- Front housing of a benchtop pipetting robot: it holds the touch screen and is the floor under a moving table.
- Datum: x from the centreline, y rearward from the column's front face, z from the bench.
- Stands on a base at z = 27, with outline x = ±93, y = -259 and front corners of 28 mm radius. Its four holes for the console's screws are 3.4 mm across, at x = ±74, y = -185 and -50.
- Side shells begin at x = ±82 and y = -166. Their top edges rise at 8.4° from z = 48 toward 72.5 at the column, but from y = -19 they turn up into it with a radius of 22 mm.
- Screen: glass 174 x 86.5 x 1 mm with front corners of 22 mm. Below it is a body of 118 x 67 x 5 mm, then a socket 6 mm deeper.
- At its lowest, the table has its underside at z = 62, within x = ±70.5. Its arms enter the column at z = 64.5.
- Plates may spill. Liquid must leave at the front, not between console and shells.
- Taps under 1 N. Wiped with 70% ethanol. Electronics inside.
- Quantity: 400 a year.

Screen seat, spill tray and housing can be one moulding, which leaves no joint between them to leak. PC-ABS V0 suits a housing round electronics, and an aluminium tool suits 400 a year.

- **Deck:** level at z = 48, 14 mm under the table, and curved up at the column to z = 63, just under the arms.
- **Rims:** a wall about 2 mm thick at each side follows the shells' top edges, so a spill runs forward over the nose. Over the last 19 mm the rims' tops turn up with the shells' radius of 22 mm, to z = 81 at the column. Rounded down there instead, they would leave a hole into each shell, about 14 mm long and up to 16 mm high, where a splash could get in to the electronics.
- **Nose:** it falls forward at 8.4°, in line with the shells, which sheds liquid and tilts the screen toward the user.
- **Screen seat:** a recess 1 mm deep with 0.3 mm of play sets the glass flush. The 120 x 69 mm opening clears the body and leaves a ledge at least 8 mm wide for bonding.
- **Fixing:** four hollow bosses take tapping screws from below, so no screw shows on top.
- **Mould:** mostly 3 mm walls, open below, with draft of 0.5 to 1°, at the screen seat too. Cut square to the slope, the recess's rear wall would overhang by 0.15 mm and catch in the tool, so its top stands 0.17 mm further back. The recess's sides and the opening widen upward by 1°.

The model, in FreeCAD:

```python
"""Console."""

import math
import FreeCAD as App
import Part
from FreeCAD import Vector

DOWN = Vector(0, 0, -1)
SIDES = (-1, 1)
HALF = 93
NOSE_Y = -259
NOSE_R = 28
BASE_Z = 27
WALL, DRAFT = 3, 0.5
CREASE_Y, DECK_Z, SLOPE = -166, 48, 8.4  # the sloping nose meets the flat deck here
KNEE_Z, KNEE_R = DECK_Z - CREASE_Y * math.tan(math.radians(SLOPE)), 22  # the line of the rims' tops meets the column here; the radius turns them up into it
SCREEN_Y = -45  # down the slope from the crease
SEAT_LEAN = math.tan(math.radians(1))  # draft of the screen seat, for each mm of height
CHEEK_X = 74
CHEEK_T = 8
FRAME_X = CHEEK_X + CHEEK_T

NOSE_TOP = App.Placement(Vector(0, CREASE_Y, DECK_Z), App.Rotation(Vector(1, 0, 0), SLOPE))
CONSOLE_SCREWS = [Vector(s * 74, y, BASE_Z) for s in SIDES for y in (-185, -50)]


def block(x, y, z, taper):
    """A block between limits (x: to both sides), its sides leaning in by the taper."""
    (y0, y1), (z0, z1) = y, z
    d = (z1 - z0) * math.tan(math.radians(taper))
    # a wedge narrows along its y axis, which is then turned up
    wedge = Part.makeWedge(-x, z0, -y1, -y1 + d, -x + d, x, z1, -y0, -y0 - d, x - d)
    return wedge.rotated(Vector(0, 0, 0), Vector(1, 0, 0), 90)


def above(place):
    """The space above the XY plane of a placement."""
    return Part.makeBox(800, 800, 400, Vector(-400, -400, 0)).transformed(place.toMatrix())


def outline(*corners):
    """A polygon face in XY; a third number rounds that corner."""
    points = [Vector(c[0], c[1], 0) for c in corners]
    bends = []  # where each corner starts, its middle and where it ends
    for i, c in enumerate(corners):
        p = points[i]
        if len(c) == 3:
            r = c[2]
            u = (points[i - 1] - p).normalize()
            v = (points[(i + 1) % len(points)] - p).normalize()
            half = u.getAngle(v) / 2
            t = r / math.tan(half)
            middle = p + (u + v).normalize() * (r / math.sin(half) - r)
            bends.append((p + u * t, middle, p + v * t))
        else:
            bends.append((p, None, p))
    edges = []
    for i, (start, middle, end) in enumerate(bends):
        edges.append(Part.LineSegment(bends[i - 1][2], start).toShape())
        if middle is not None:
            edges.append(Part.Arc(start, middle, end).toShape())
    return Part.Face(Part.Wire(edges))


def symmetric(*corners):
    """The same from its right half."""
    return outline(*corners, *[(-c[0], *c[1:]) for c in reversed(corners)])


def across(*corners):
    """A prism over the full width, from its outline in YZ."""
    place = App.Placement(Vector(-HALF, 0, 0), App.Rotation(Vector(1, 1, 1), 120))
    return outline(*corners).transformed(place.toMatrix()).extrude(Vector(2 * HALF, 0, 0))


def nose_body(inset):
    body = block(HALF - inset, (NOSE_Y + inset, 0), (BASE_Z, 80), 1)
    body = body.makeFillet(NOSE_R - inset, [e for e in body.Edges if e.BoundBox.ZLength > 1])
    body = body.cut(above(NOSE_TOP * App.Placement(Vector(0, 0, -inset), App.Rotation())))
    if not inset:
        top = max(body.Faces, key=lambda f: f.CenterOfMass.z)
        body = body.makeFillet(2.5, top.Edges)
    back = App.Placement(Vector(0, CREASE_Y, BASE_Z), App.Rotation(Vector(1, 0, 0), 90 + DRAFT))
    return body.common(above(back))


def deck_body(inset):
    """The deck, which sweeps up to the column, and all under it."""
    body = across((NOSE_Y, BASE_Z), (9, BASE_Z), (9, 80), (inset, 80), (inset, DECK_Z - inset, 25 + inset), (NOSE_Y, DECK_Z - inset))
    if not inset:
        body = body.common(block(FRAME_X, (CREASE_Y - 1, 0.2), (BASE_Z, 63), DRAFT))
    return body


def deck_rims():
    """Walls that close the deck's sides up to the shells, so that a spill runs off over the nose."""
    rims = across((CREASE_Y, DECK_Z - 1), (9, DECK_Z - 1), (9, 120), (0, 120), (0, KNEE_Z, KNEE_R), (CREASE_Y, DECK_Z))
    rims = rims.common(block(FRAME_X, (CREASE_Y - 1, 0.2), (BASE_Z, 81), DRAFT))
    return rims.cut(block(FRAME_X - 2.6, (NOSE_Y, 9), (BASE_Z, 90), -DRAFT))


def flared(floor, top):
    """A solid between two outlines, the upper one wider, so that the tool can draw out of its cut."""
    return Part.makeLoft([floor.Wires[0], top.Wires[0]], True, True)


def glass_outline(play, back=0):
    """The glass with play all round, its rear edge moved back."""
    return symmetric((87 + play, -88.5 - play, 22 + play), (87 + play, -2 + play + back, 1 + play))


def screen_opening(play):
    corner = Vector(-120 / 2 - play, SCREEN_Y - 69 / 2 - play, 0)
    return Part.makePlane(120 + 2 * play, 69 + 2 * play, corner).transformed(NOSE_TOP.toMatrix())


console = deck_body(0).fuse(deck_rims()).removeSplitter().cut(deck_body(WALL))
console = console.fuse(nose_body(0).cut(nose_body(WALL))).removeSplitter()
for boss in CONSOLE_SCREWS:
    high = DECK_Z - BASE_Z - 2 + min(0, boss.y - CREASE_Y) * math.tan(math.radians(SLOPE))
    console = console.fuse(Part.makeCone(6.2 / 2, 6.6 / 2, high, boss))
    console = console.cut(Part.makeCone(2.4 / 2, 2.1 / 2, high - 2, boss))
# the tool draws straight up, so the top of the recess's rear wall moves back by the slope as well as the draft
glass_top = glass_outline(0.3 + SEAT_LEAN, math.tan(math.radians(SLOPE)))
glass = flared(glass_outline(0.3).translated(DOWN), glass_top).transformed(NOSE_TOP.toMatrix())
console = console.cut(glass)
screen = flared(screen_opening(0).translated(DOWN * (WALL + 1)), screen_opening(SEAT_LEAN * (WALL + 1)))
console = console.cut(screen)

result = console.removeSplitter()
Part.show(result)
```
